Design the spring that holds out the left side of a robot vacuum's sliding bumper. It should press with 0.7 to 1.1 N at rest and stay below 6 N when the bumper has moved back 4 mm, many times a day. Take the axis of its one 2.2 mm fixing screw and the top of that boss as datum. The bumper's pushing face lies 9 mm ahead of the screw, 33 to 38 mm toward the robot's middle, and from 1 mm below the seat to 9 mm above it. A low fence stands 4.05 mm behind the screw and can stop the spring from turning. Floors are damp at times. 100,000 of this hand are needed yearly.

A flat leaf on a screwed foot does this in one piece, without a guide or a second fastener. I blank it from 0.4 mm stainless 301 strip, which stands damp, and bend it on a multi-slide.

The blade is 8 mm high and stands 3 mm above the seat. It acts over about 33 mm, so its rate is 3 × 190,000 × 0.0427 / 33.2³ = 0.67 N/mm. Fitted, it is drawn kinked 6° toward the bumper, which puts its tip 0.2 mm past the face; free, it stands 2.5° further out, or 1.3 mm. That is 1.5 mm of preload, or 1.0 N. By full stroke it bears on the face's near edge, 29 mm from its root: about 5 N, and 5 × 29 / 0.213 = 680 MPa, which hard-rolled 301 stands.

The foot is 8 mm square with a 2.5 mm hole, and its straight rear edge lies against the fence. The upright bend has an inside radius of 1.6 mm, four times the thickness, so that hard strip doesn't crack.

The model, in CadQuery:

```python
"""Left bumper spring, drawn as fitted. It is made with its kink at 8.5 degrees, not 6, which gives the preload."""

import math
import cadquery as cq

SMALL_BORE = 2.5
TAB_END_X = -114
LEAF_T = 0.4
LEAF_H = 8
LEAF_SCREW = (-105, 64)


def sin(angle):
    return math.sin(math.radians(angle))


def cos(angle):
    return math.cos(math.radians(angle))


def polar(r, angle, x=0, y=0):
    return x + r * cos(angle), y + r * sin(angle)


LEAF_BEND_R, LEAF_FOOT, LEAF_ROOT, LEAF_L = 1.6, 4, 7, 30
LEAF_KINK = 6
LEAF_X = TAB_END_X - 0.2 + LEAF_L * sin(LEAF_KINK) - LEAF_SCREW[0]  # the front of its root, from its screw
side = -1

centre, top = LEAF_X + LEAF_T + LEAF_BEND_R, LEAF_T + LEAF_BEND_R
kink = (LEAF_X - LEAF_BEND_R, -side * LEAF_ROOT)
front = polar(LEAF_BEND_R, -side * LEAF_KINK, *kink)
back = polar(top, -side * LEAF_KINK, *kink)
along = -side * (90 + LEAF_KINK)

foot = (
    cq.Workplane("XZ")
    .moveTo(LEAF_FOOT, 0)
    .lineTo(centre, 0)
    .threePointArc(polar(top, 225, centre, top), (LEAF_X, top))
    .lineTo(LEAF_X, top + 1)
    .lineTo(LEAF_X + LEAF_T, top + 1)
    .lineTo(LEAF_X + LEAF_T, top)
    .threePointArc(polar(LEAF_BEND_R, 225, centre, top), (centre, LEAF_T))
    .lineTo(LEAF_FOOT, LEAF_T)
    .close()
    .extrude(LEAF_FOOT, both=True)
    .faces("<Z")
    .workplane(origin=(0, 0, 0))
    .hole(SMALL_BORE)
)

blade = (
    cq.Workplane("XY", origin=(0, 0, top + 1))
    .moveTo(LEAF_X, side * LEAF_FOOT)
    .lineTo(LEAF_X, -side * LEAF_ROOT)
    .threePointArc(polar(LEAF_BEND_R, -side * LEAF_KINK / 2, *kink), front)
    .lineTo(*polar(LEAF_L, along, *front))
    .lineTo(*polar(LEAF_L, along, *back))
    .lineTo(*back)
    .threePointArc(polar(top, -side * LEAF_KINK / 2, *kink), (LEAF_X + LEAF_T, -side * LEAF_ROOT))
    .lineTo(LEAF_X + LEAF_T, side * LEAF_FOOT)
    .close()
    .extrude(LEAF_H)
)

result = foot.union(blade)
```
